A whip antenna that senses the weak electric field of mains wiring stands on a copper-clad disc, and must be insulated from it. The disc is 1.6 mm thick with a 6.2 mm hole; the antenna's foot is 6 mm across, and an M3 screw comes up into it from below. Under the disc lies a separate insulating washer, 2 mm thick, also with a 6.2 mm hole. Between it and the screw's head, which would pass through that hole, lies a steel washer 9 mm across. The antenna is about 300 mm long, leans 7 degrees and gets knocked now and then. One insulator is needed a year; it works indoors at signal voltage only.

Both the foot and the screw must be kept off the copper, which calls for a flanged sleeve. It is turned from acetal, which takes up little moisture and so keeps leakage low for a weak signal.

The flange is 10 mm across and 2 mm thick. It stands 2 mm out beyond the antenna's foot all round, so leakage from the foot has to cross 4 mm of surface, and it gives the whip a wider seat when it is knocked. The shortest way is below: 2 mm, from the steel washer up the insulating washer's hole to the disc, which is enough at signal voltage.

The neck is 6 mm across, a loose fit in the disc, with a 3.2 mm bore for the screw. It is 2.6 mm long: through the disc and 1 mm on into the washer below. The joint between the two is thus covered, and since the neck ends halfway through the washer, it cannot bottom before the screw has clamped the stack.

The part in CadQuery (millimetres):

```python
"""Insulator."""

import cadquery as cq

PCB_T = 1.6
DISC_T = PCB_T
INSULATOR_D = 10
INSULATOR_T = 2
INSULATOR_NECK = 6


def flanged_bush(hole, d, length, flange_d, flange_t):
    return (
        cq.Workplane("XY")
        .circle(d / 2)
        .extrude(length)
        .faces("<Z")
        .edges()
        .chamfer(0.2)
        .faces(">Z")
        .workplane()
        .circle(flange_d / 2)
        .extrude(flange_t)
        .faces(">Z")
        .workplane()
        .hole(hole)
    )


INSULATOR = dict(hole=3.2, d=INSULATOR_NECK, length=DISC_T + 1, flange_d=INSULATOR_D, flange_t=INSULATOR_T)

result = flanged_bush(**INSULATOR)
```
